- Needed: 40 a year, two for each robot hand.
- Job: the gripping face of a finger that picks up glasses, mugs and plates, often wet or greasy.
- Datum: the finger's tip end at mid-height, on its flat inner face, not counting the small tab that stands out 2 mm past it.
- Finger: printed nylon, painted. The flat face runs 53.5 mm back from the tip and 27 mm up and down, with 5 mm corner radii at the tip. A slot 14.5 mm high opens its middle from 40.5 mm back.
- Opposite finger: a mirror image. The plane where the two meet is 3.1 mm from the face, and the closed fingers should just about touch.
- Load: 17 N of grip, 43 N at peak. The two pads hold 1 kg by friction alone, so each carries 4.9 N along its face.
- Worn pads are replaced by hand.

Holding 1 kg with 17 N on each side takes a friction of 9.8 / (2 × 17) = 0.29. Bare nylon on a wet glass can't be trusted for that, so the pad is rubber. NBR stands up to kitchen grease. Grip on wet glass is still to be tested.

It is a plain rectangle cut from 3 mm sheet by laser, and glued on. The finger's face must be masked under the pad before it is painted: glue on paint holds no better than the paint does, and a worn pad would pull the paint off with it. A mould would add nothing to a flat pad that is meant to be replaced.

At 3 mm thick it leaves 0.1 mm to the meeting plane, so the closed pads stand 0.2 mm apart and thin things can still be gripped.

The pad is 44 mm long and 48 mm high, which leaves a 3 mm border above and below on the finger. It starts 1 mm back from the finger's tip, so it overlaps the slot by 1 + 44 - 40.5 = 4.5 mm. On a flat thing even 43 N spreads to about 0.02 MPa. A round glass touches only a strip, some 5 mm wide, which makes it 43 / (5 × 48) = 0.18 MPa, still little for rubber. The corners have a 4 mm radius, so they are less likely to peel.

The model, in FreeCAD:

```python
"""Finger pad. The origin is the middle of its glued face, 23 mm back from the finger's tip end; x runs toward the tip and z toward the opposite finger."""

import FreeCAD as App
import Part
from FreeCAD import Vector

pad_t, pad_size = 3, (44, 48)

pad = Part.makeBox(*pad_size, pad_t, Vector(-pad_size[0] / 2, -pad_size[1] / 2, 0))
corners = [e for e in pad.Edges if abs(e.CenterOfMass.z - pad_t / 2) < 1e-6]
pad = pad.makeFillet(4, corners)

result = pad
Part.show(result)
```
